A spraying drone lands on two skids, one each side, running fore and aft. Design the skid itself. Measure from its middle.

Two leg fittings grip it at 70 mm fore and aft. Each has a round 20 mm bore, is 40 mm long, and is secured by an M3 bolt straight across through the skid. A soft sleeve with a 19.4 mm bore stretches over each end, and a rubber plug with a 17.7 mm stem is pressed into it.

The tank's nose overhangs 260 mm ahead of the middle, and the drone must not tip onto it. Beyond 320 mm the skid would catch on the van's rails. In a tilted landing one end may take the whole loaded weight, 260 N. It stands in wet, fertilised soil. 6,000 a year.

The bores and plugs ask for a round tube, so I saw it from extruded 6061-T6 tube, 20 mm outside with a 1.5 mm wall, and anodise it against fertiliser. The 17 mm bore squeezes the plug's stem by 0.7 mm.

At 584 mm long it reaches 292 mm each way, past the tank's nose and short of the rails. Both ends are alike, so it fits either side and either way round.

The worst section is where the tube leaves a fitting, 202 mm from the end. There 260 N x 202 mm = 52.5 N m acts on a section modulus of 375 mm³, giving 140 MPa against a yield of about 240. A harder drop could still bend it, and then it is a cheap piece to replace.

The two 3.2 mm cross holes lie near the neutral axis and inside the fittings, where they weaken the tube least.

CAD program (build123d, mm):

```python
"""Skid."""

from math import hypot
from build123d import *

SKID_LENGTH = 584
LEG_Y = 70
LEG_D = 20
LEG_WALL = 1.5
CUT = Mode.SUBTRACT


def oblong(u0, u1, v0, v1, corner=()):
    return [(u0, v0, *corner), (u1, v0, *corner), (u1, v1, *corner), (u0, v1, *corner)]


def outline(corners):
    """A sketch through corners (u, v) or (u, v, radius)."""
    sketch = Face(Wire.make_polygon([p[:2] for p in corners]))
    for radius in sorted({p[2] for p in corners if len(p) > 2}):
        sketch = sketch.fillet_2d(radius, [v for v in sketch.vertices() if any(p[2:] == (radius,) and hypot(v.X - p[0], v.Y - p[1]) < 1e-6 for p in corners)])
    return sketch if sketch.normal_at().Z > 0 else -sketch


def revolved(profile):
    """A profile of (radius, height) revolved about z."""
    return Solid.revolve(Plane.XZ * outline(profile), 360, Axis.Z)


def peg(diameter, start, end, end_diameter=None):
    return revolved([(0, start), (diameter / 2, start), ((end_diameter or diameter) / 2, end), (0, end)])


def tube(diameter, bore, start, end):
    return revolved(oblong(bore / 2, diameter / 2, start, end))


ALONG_X, ALONG_Y = Plane.YZ.location, Plane.XZ.location  # sketch planes (y, z) and (x, z)

with BuildPart() as skid:
    add(ALONG_Y * tube(LEG_D, LEG_D - 2 * LEG_WALL, -SKID_LENGTH / 2, SKID_LENGTH / 2))
    with Locations((0, LEG_Y), (0, -LEG_Y)):
        add(ALONG_X * peg(3.2, -LEG_D, LEG_D), mode=CUT)

result = skid.part
```
